The wing of a small aircraft turns 90° on a vertical 12 mm shaft, and this part carries the shaft in the deck. Measured from its top face on the shaft axis, a 45 mm thrust washer lies on the face, and a circlip bears 31.5 mm down, under a plastic bush (14 outside, 15 long, flange 20 × 1). A torsion spring, 20.8 outside, stands 17.5 deep round the shaft, with its 1.8 mm leg pointing down at radius 9.8, straight ahead. The deck offers a 59.6 mm recess with its seat 3 mm down, a 25.6 mm hole, and M2.5 threads at radius 25.7, 45° off the centreline. A 4 mm pin in the wing runs at radius 19, from 45° on one side of forward to 45° on the other, and must be stopped there; a 7 mm latch sleeve is pressed in 19 behind the axis. Lift pulls up with 53 N, the spring twists with 0.68 N m; 100 a year.

Nearly everything here is round about one axis, so it is turned from 7075-T6 in two chuckings; the slot and holes follow on the mill. The alloy gives the stop and the pressed sleeve firm edges, and anodising protects it.

The flange, 59 mm across and 3 mm thick, sits in the recess. Its countersinks start at radius 22.85, just outside the washer, so the screws never touch it.

Below, a well of 22.6 mm bore leaves 0.9 mm round the spring. Its 2 mm floor has a 2.3 mm hole for the leg. The neck under it is bored 14 mm for the bush and ends 30.5 mm down, so the bush's flange lies between neck and circlip and takes the lift.

The stop slot is 4.2 mm wide and its centre line sweeps 89.4°. The pin's 0.1 mm of play at each end adds 0.3°, which makes 90° of travel.

The part in build123d (millimetres):

```python
"""Pivot housing."""

import math
from collections import namedtuple
from build123d import *

PRESS = 0.02
LEAD_IN = 0.3
WALL = 1.2
WING_FOLD = 90
HOUSING_R, HOUSING_T, HOUSING_SCREW_R, WELL_R, WELL_DEPTH, WELL_FLOOR, NECK_R, HOUSING_L = 29.5, 3, 25.7, 11.3, 17.5, 2, 8.3, 30.5
PIVOT_D = 12
PIVOT_STOP_R = 19
PIVOT_STOP_D = 4
SLEEVE_D = 7
Spring = namedtuple("Spring", "wire pitch mean turns low high preload depth", defaults=[0])
PIVOT_SPRING = Spring(1.8, 2.15, 19, 7, 2.5, 2.9, 75)
LEG_BEND = 1.25
LEG_PLAY = 0.5
CLEAR, SUNK = {2: 2.4, 2.5: 2.9, 3: 3.4}, {2: 4.5, 2.5: 5.7, 3: 6.8}


def polar(radius, angle):
    return (radius * math.cos(math.radians(angle)), radius * math.sin(math.radians(angle)))


def lead_in(d, at, direction=(0, 0, -1)):
    """Chamfers the mouth of a bore, in the part that is being built."""
    add(Solid.make_cone(d / 2 + LEAD_IN, d / 2 - 0.1, LEAD_IN + 0.1, Plane(at, z_dir=direction)), mode=Mode.SUBTRACT)


def arc_slot(radius, start, sweep, width):
    with BuildSketch() as slot:
        SlotArc(Edge.make_three_point_arc(*(polar(radius, start + sweep * k / 2) for k in range(3))), width)
    return slot.sketch


def leg_radius(spring):
    return math.hypot(spring.mean / 2, LEG_BEND * spring.wire)


def leg_hole(spring):
    return max(spring.wire, spring.depth) + LEG_PLAY


HOUSING_SCREWS, PIVOT_LATCH = [polar(HOUSING_SCREW_R, 45 + 90 * k) for k in range(4)], (-PIVOT_STOP_R, 0)


def pivot_slot_outline():
    return arc_slot(PIVOT_STOP_R, -WING_FOLD / 2 + 0.3, WING_FOLD - 0.6, PIVOT_STOP_D + 0.2)


with BuildPart() as housing:
    with BuildSketch(Plane.XZ):
        Polygon((WELL_R, 0), (WELL_R, -WELL_DEPTH), (PIVOT_D / 2 + 1, -WELL_DEPTH), (PIVOT_D / 2 + 1, -HOUSING_L), (NECK_R, -HOUSING_L),
                (NECK_R, -WELL_DEPTH - WELL_FLOOR), (WELL_R + WALL, -WELL_DEPTH - WELL_FLOOR), (WELL_R + WALL, -HOUSING_T),
                (HOUSING_R, -HOUSING_T), (HOUSING_R, 0), align=None)
    revolve(axis=Axis.Z)
    lead_in(PIVOT_D + 2, (0, 0, -HOUSING_L), (0, 0, 1))
    with Locations(*HOUSING_SCREWS):
        CounterSinkHole(CLEAR[2.5] / 2, SUNK[2.5] / 2, counter_sink_angle=90)
    with Locations(PIVOT_LATCH):
        Hole((SLEEVE_D - PRESS) / 2)
    with Locations((leg_radius(PIVOT_SPRING), 0)):
        Hole(leg_hole(PIVOT_SPRING) / 2)
    extrude(pivot_slot_outline(), amount=-HOUSING_T, mode=Mode.SUBTRACT)

result = housing.part
```
